A bought swivel caster has to hang from the narrow end of a robot's suspension arm, and this piece goes between them. Taking the swivel axis as datum, the caster's top plate is 78 mm square and 4 mm thick, with holes for M6 on a 60 mm square and a flat upper face, while the arm above ends in a flat face 20 mm wide and 70 mm long, its centre line 3 mm to one side, with two M8 threads on that line 20 mm ahead of and behind the axis. The wheel pushes up with 1 kN at a point that swings round the axis at 25 mm; up to 10 mm of height is free between arm and caster, in a dry hall, and 600 are needed a year.

A 20 mm arm can't take screws on a 60 mm square, so a plate has to spread the joint. I make it 78 mm square with 8 mm corners, to match the caster, from 8 mm S235: laser-cut, tapped and countersunk in a jig, then zinc-plated.

At worst the wheel pushes 28 mm from the arm's centre line, 18 mm outside its edge. That bends the plate with 18 Nm on 78 x 8²/6 = 832 mm³, or 22 MPa, and pulls the two M8 screws with 1,000 x 18/10 = 1.8 kN between them, which is little for M8.

The M8 heads lie on the caster's side, where its plate must sit flat, so their holes are countersunk to 18 mm. The four M6 holes are tapped in the pad itself, so the caster needs no nuts. Given a half turn, the same piece suits an arm on the other side.

CAD program (CadQuery, mm):

```python
"""Caster pad. The caster's plate covers its two sunk screws."""

import cadquery as cq

CLEAR = {3: 3.4, 4: 4.5, 5: 5.5, 6: 6.6, 8: 9}
SINK = {4: 9, 8: 18}  # countersinks for ISO 10642
CASTER_X = 165
CASTER_PLATE = 78
CASTER_HOLES = 60
ARM_X = 168
PAD_T, PAD_SCREWS = 8, 40  # between the arm's end and the caster

pad = (
    cq.Workplane("XY")
    .box(CASTER_PLATE, CASTER_PLATE, PAD_T, centered=(True, True, False))
    .edges("|Z")
    .fillet(8)
    .faces(">Z")
    .workplane(origin=(0, 0, 0))
    .rarray(CASTER_HOLES, CASTER_HOLES, 2, 2)
    .hole(6)
    .faces("<Z")
    .workplane(origin=(ARM_X - CASTER_X, 0, 0))
    .rarray(1, PAD_SCREWS, 1, 2)
    .cskHole(CLEAR[8], SINK[8], 90)
)

result = pad
```
